This wall parts the oven's hot chamber from its rear bay and holds back 94 mm of wool. Take x from the middle, z from the floor.

It stands on the deck, z 690, under the roof, 1,558, between welded posts with inner faces at x ±387.7. M5 threads face inward, 12.7 behind the wool, at z 760, 1,110, 1,460.

With 2.5 mm clear, these pass through (x/z):
- block 101.6 square: 140/1100
- 55: 260/868
- 30: 260/1345
- 21.4: −283/855, −283/1345
- 12.7: −10/820
- 19: −229/1240, −121/1240, −283/1030, −181/1000, 20/1270, 100/1270, 100/1345, −283/1170, 185/1270

Heater nuts at x −55 to −235 every 36, z 830 and 880, are 24 mm across flats; their socket is 32 mm in outside diameter. A 19 mm vent pipe is lowered in later at 161/1483.

Hoses, ducts and hood fix behind with M5: −335/810, −335/1310, −265/1430, 235/1430, 275.5/800, 367.5/800, 230/908.5, 230/1000.5, 190/751, −120/1114, −160/1216, 30/1216, 220/1216, 48/830, 48/1020, 124/850, 333/1060, −190/921, −100/921.

Sixty yearly.

The posts are already welded when this wall goes in, so it has to slide between them. It is a shallow channel, 771.4 mm wide, which leaves 2 mm at each side to be packed at the screws. Its 24 mm flanges point to the rear. There the six screws can be reached from the bay, and the front stays flat against the wool.

The sheet is 1.52 mm galvanised DX51D. It is hidden inside the cabinet, so the zinc is finish enough. A laser cuts the 27 closed openings with the outline, and two bends finish the piece.

The openings leave 2.5 mm or more round whatever comes through. Those for the heaters are 33 mm, to admit the socket. At 36 mm pitch only 3 mm of metal remains between them, which is enough to hold back wool.

The vent pipe gets a 50 mm notch, open at the top and cut down to z 1,460, so it can be lowered in. Nineteen 5 mm holes take pressed-in studs.

The part in build123d (millimetres):

```python
"""Bulkhead. x runs to the right as seen from the door, y to the rear from the door's face; the side against the wool is at y 876."""

import math
from build123d import *

FRONT = Rot(90, 0, 0)
REAR, LEFT, RIGHT = Rot(0, 0, 180) * FRONT, Rot(0, 0, -90) * FRONT, Rot(0, 0, 90) * FRONT
BOTH = (-1, 1)
INWARD = {-1: RIGHT, 1: LEFT}
CUT = Mode.SUBTRACT
T = 1.52
TUBE = 50.8
TUBE_FLAT = 25.4
M5_CLEAR = 5.5
FACED_T = 12.4
PACKER_T = 2
WIDTH = 880
HEIGHT = 1560
SIDE_X = WIDTH / 2
CASTOR_H = 79
PAD_T = 12.7
BASE_Z = CASTOR_H + PAD_T
BASE_TOP = BASE_Z + TUBE
FLOOR_Z = BASE_TOP + T
POST_X = SIDE_X - T - TUBE / 2
INNER_X = POST_X - TUBE / 2
DECK_Z, BULKHEAD_Y = 690, 876  # the hot box stands on the deck and ends at the bulkhead
RISER_Y = 490
VESSEL_Z = 1100
WALL_Y = 770
WALL_BACK = WALL_Y + FACED_T
COIL_X = -283
COIL_PASSES = 8
COIL_PITCH = 70
HEATER_PITCH = 36
HEATER_ZS = (830, 880)
HEATER_D = 11.2
HEATER_XS = [-55 - HEATER_PITCH * k for k in range(6)]
HEATERS_X = (HEATER_XS[0] + HEATER_XS[-1]) / 2
HOOD_Z1 = 908
HOOD_LIP = 22
TAIL_Y = 915
TAPS_X, TAPS_Z, CLIP_WAY = 48, 1114, 16  # the filter gauge's two hoses lie in twin clips; they rise from their ports, so that condensate runs back
SKIN_PROBE_D = 1.5
SKIN_PROBE_Z = 1240
WATCHED_XS = {"heater limit": HEATER_XS[5], "heater watch": HEATER_XS[2]}  # the last and hottest sheath, and one on another line
SKIN_PORTS = {name: (x + (HEATER_D + SKIN_PROBE_D) / 2, SKIN_PROBE_Z) for name, x in WATCHED_XS.items()}
PORTS = {**SKIN_PORTS, "high tap": (COIL_X, VESSEL_Z - COIL_PITCH), "low tap": (HEATER_XS[3] - HEATER_PITCH / 2, 1000), "control": (20, 1270),
         "work limit": (100, 1270), "oxygen": (100, 1345), "filter": (COIL_X, VESSEL_Z + COIL_PITCH), "vented": (185, 1270)}
FAN_X = 140
BLOCK = 101.6
KF_GAP = 3.9
VALVE_A = 65
HOSE_L = 250
PUMP_H = 380
BUFFER_H = 15
SLED_T = 6.35
VACUUM_X, PIRANI_Z = 260, 1345
VACUUM_Z = FLOOR_Z + SLED_T + BUFFER_H + PUMP_H + HOSE_L + 2 * KF_GAP + VALVE_A
VENT_PIPE_Y = 1115
VENT_PIPE_Z = 1490
BAY_DUCT_L = 680
BAY_DUCT_X = -335
BAY_DUCT_Z = 1430
GAS_X = 296
HOSE_OFF = 20
WAY_PITCH = 11
HOLDER_L = 108
HOLDER_W = 16
HOLDER_T = 4
HOSE_X = GAS_X + HOSE_OFF
HOLDER_WAYS, HOLDER_X = [WAY_PITCH * (k - 2.5) for k in range(6)], HOSE_X + WAY_PITCH / 2
WAY_XS = [HOLDER_X + way for way in HOLDER_WAYS]
LOW_RUN_Z, HIGH_RUN_Z, FEED_RUN_Z = 735, 960, 1200  # hoses cross the bulkhead: nitrogen, the shaft seals' water, the coil's feed
COIL_ZS = [VESSEL_Z + (k - (COIL_PASSES - 1) / 2) * COIL_PITCH for k in range(COIL_PASSES)]
COIL_TAILS = [Pos(COIL_X, TAIL_Y, z) * REAR for z in (COIL_ZS[0], COIL_ZS[-1])]
COIL_SLEEVES = [place * Pos(0, 0, WALL_Y - TAIL_Y) for place in COIL_TAILS]
HEATER_ENDS = [(x, z) for x in HEATER_XS for z in HEATER_ZS]
EARTH_POST = Pos(-10, WALL_BACK, 820) * REAR
BAY_HOLDERS = [Pos(HOLDER_X, BULKHEAD_Y + T, 800) * REAR * Rot(0, 0, 180), Pos(230, BULKHEAD_Y + T, HIGH_RUN_Z - HOLDER_WAYS[3]) * REAR * Rot(0, 0, 90)]
BAY_CLIPS = [*[Pos(x, BULKHEAD_Y + T, z) * REAR * Rot(0, 0, 90)
               for z, xs in ((LOW_RUN_Z + CLIP_WAY, (190,)), (TAPS_Z, (-120,)), (FEED_RUN_Z + CLIP_WAY, (220, 30, -160))) for x in xs],
             *[Pos(x, BULKHEAD_Y + T, z) * REAR * Rot(0, 0, 180) for x, z in ((TAPS_X, 830), (TAPS_X, 1020), (FAN_X - CLIP_WAY, 850), (WAY_XS[5] - CLIP_WAY, 1060))]]
BAY_DUCTS = [Pos(BAY_DUCT_X, BULKHEAD_Y + T, BAY_DUCT_Z - 30 - BAY_DUCT_L / 2) * REAR * Rot(0, 0, 90), Pos(BAY_DUCT_X - 20 + BAY_DUCT_L / 2, BULKHEAD_Y + T, BAY_DUCT_Z) * REAR]
BULKHEAD_SCREWS = [Pos(s * (INNER_X - PACKER_T - T), BULKHEAD_Y + TUBE_FLAT / 2, z) * INWARD[s] for s in BOTH for z in (760, 1110, 1460)]
BAY_DUCT_HOLES = [Pos(s * (BAY_DUCT_L / 2 - 90), 0, 2) for s in BOTH]
BAY_DUCT_NUTS = [place * hole for place in BAY_DUCTS for hole in BAY_DUCT_HOLES]
HOLDER_HOLES, CLIP_HOLE = [Pos(s * (HOLDER_L - HOLDER_W) / 2, 0, HOLDER_T) for s in BOTH], Pos(0, 0, HOLDER_T)
BAY_HOLDER_NUTS = [place * hole for place in BAY_HOLDERS for hole in HOLDER_HOLES] + [place * CLIP_HOLE for place in BAY_CLIPS]
HOOD_NUTS = [Pos(HEATERS_X + s * 45, BULKHEAD_Y + 2 * T, HOOD_Z1 + HOOD_LIP - 9) * REAR for s in BOTH]


def filleted(points, closed):
    """Lines and arcs through (point, radius) pairs."""
    ends, count = [], len(points)
    for k, (point, radius) in enumerate(points):
        if not radius or not closed and k in (0, count - 1):
            ends.append((point, None, point))
            continue
        back, ahead = (points[k - 1][0] - point).normalized(), (points[(k + 1) % count][0] - point).normalized()
        half = math.acos(back.dot(ahead)) / 2
        leg = radius / math.tan(half)
        ends.append((point + back * leg, point + (back + ahead).normalized() * (radius / math.sin(half) - radius), point + ahead * leg))
    edges = []
    for k, (start, middle, end) in enumerate(ends):
        if middle is not None:
            edges.append(Edge.make_three_point_arc(start, middle, end))
        following = ends[(k + 1) % count][0]
        if (closed or k < count - 1) and (following - end).length > 1e-6:
            edges.append(Edge.make_line(end, following))
    return Wire(edges)


def outline(points):
    """A face through corners (u, v) or (u, v, radius)."""
    return Face(filleted([(Vector(p[0], p[1]), p[2] if len(p) > 2 else 0) for p in points], True))


def oblong(width, height, radius=0, u=0, v=0):
    return outline([(u + a * width / 2, v + b * height / 2, radius) for a, b in ((-1, -1), (1, -1), (1, 1), (-1, 1))])


def disc(diameter, u=0, v=0):
    return Face(Wire.make_circle(diameter / 2, Plane((u, v, 0))))


def folded(points, t=T, r=None):
    """Section of a bent sheet. The points run along one face, with the metal on their left; r is the inside radius."""
    r, line = r or t, [Vector(*p) for p in points]
    normals = [Vector(0, 0, 1).cross(b - a).normalized() for a, b in zip(line, line[1:])]
    near, far = [], []
    for point, before, after in zip(line, [normals[0], *normals], [*normals, normals[-1]]):
        turn, other = before.cross(after).Z, point + (before + after) * (t / (1 + before.dot(after)))
        radii = (0, 0) if abs(turn) < 1e-9 else (r + t, r) if turn > 0 else (r, r + t)
        near.append((point.X, point.Y, radii[0]))
        far.append((other.X, other.Y, radii[1]))
    return outline(near + far[::-1])


def extruded(plane, way, sketch, start, end, mode):
    faces = sketch if isinstance(sketch, list) else [sketch]
    extrude([Pos(Vector(way) * start) * plane.location * face for face in faces], amount=end - start, dir=way, mode=mode)


def along_y(sketch, start, end, mode=Mode.ADD):
    """Extrudes a sketch in x and z."""
    extruded(Plane.XZ, (0, 1, 0), sketch, start, end, mode)


def along_z(sketch, start, end, mode=Mode.ADD):
    """Extrudes a sketch in x and y."""
    extruded(Plane.XY, (0, 0, 1), sketch, start, end, mode)


def drilled(places, diameter, depth):
    """Holes that go into each place along its -z."""
    with Locations(*places):
        Cylinder(diameter / 2, depth, align=(Align.CENTER, Align.CENTER, Align.MAX), mode=CUT)


def rear_openings():
    """Room for all that leaves the vessel's rear wall, and for a box spanner on the heaters' nuts."""
    return [oblong(BLOCK + 6, BLOCK + 6, 3, FAN_X, VESSEL_Z), disc(60, VACUUM_X, VACUUM_Z), disc(36, VACUUM_X, PIRANI_Z), *[disc(26, x, z) for x, z in PORTS.values()],
            *[disc(33, x, z) for x, z in HEATER_ENDS], *[disc(30, COIL_X, place.position.Z) for place in COIL_SLEEVES],
            disc(20, EARTH_POST.position.X, EARTH_POST.position.Z)]


x, vent_x = INNER_X - PACKER_T, VACUUM_X * (BULKHEAD_Y - RISER_Y) / (VENT_PIPE_Y - RISER_Y)
with BuildPart() as wall:
    along_z(folded([(-x, BULKHEAD_Y + 24), (-x, BULKHEAD_Y), (x, BULKHEAD_Y), (x, BULKHEAD_Y + 24)]), DECK_Z, HEIGHT - 4)
    along_y(oblong(50, 2 * (HEIGHT - VENT_PIPE_Z + 30), 10, vent_x, HEIGHT), BULKHEAD_Y, BULKHEAD_Y + T, CUT)
    along_y(rear_openings(), BULKHEAD_Y, BULKHEAD_Y + T, CUT)
    drilled(BULKHEAD_SCREWS, M5_CLEAR, T)
    drilled(BAY_DUCT_NUTS + BAY_HOLDER_NUTS + HOOD_NUTS, 5, HOLDER_T + T)  # clinch studs

result = wall.part
```
